The rear bearing of a stepper motor sits in a plastic end moulded onto the stator. The air gap is only 0.055 mm, so the bearing needs a seat that heat doesn't open. Depths run back from the stack's rear face.

1. Bearing: 30 mm outside, 9 mm wide, from 1 to 10 mm deep. Its outer ring slides under spring force.
2. The seat is honed to 30.01 mm in one pass with the stator's bore, after moulding.
3. Magnet strips end at the stack's face, 15.1 to 16.0 mm from the axis. The seat must not draw off their field.
4. Coil guards leave room up to 33.9 mm across.
5. Load: 39 N across, at up to 130 °C. The seat must not turn or creep in the plastic.
6. Quantity: 20,000 a year.

A steel ring keeps its size far better than plastic when hot, and stainless 304 is practically non-magnetic, so it can lie across the magnets' ends. It is turned from tube, which wastes little metal on such a thin ring.

The sleeve is 10.5 mm long. It starts on the stack, covers the bearing's whole width and runs 0.5 mm past it. The outside is 31.6 mm, which makes the wall 0.8 mm and leaves more than 1 mm of plastic between sleeve and coil guards. The bore is 30.01 mm when finished; honing stock stays on it until the sleeve is moulded in. Its front edge is left square, so the honed bore runs from stack to sleeve without a step. Apart from a knurl rolled on the outside for grip in the plastic, it is a plain ring.

The part in OpenSCAD (millimetres):

```openscad
// Bearing sleeve. z = 0 lies on the stack, across the ends of the slot magnets; it is left square, as the honed bore runs on into it without a step.

$fn = 96;

BORE = 30.01;
SLEEVE_OD = 31.6;  // knurled, non-magnetic liner, moulded in all round: a bare plastic seat would grow by more than the air gap when hot
SLEEVE_L = 10.5;
outer = SLEEVE_OD;
inner = BORE;
thickness = SLEEVE_L;

linear_extrude(height = thickness)
    difference() {
        circle(d = outer);
        circle(d = inner);
    }
```
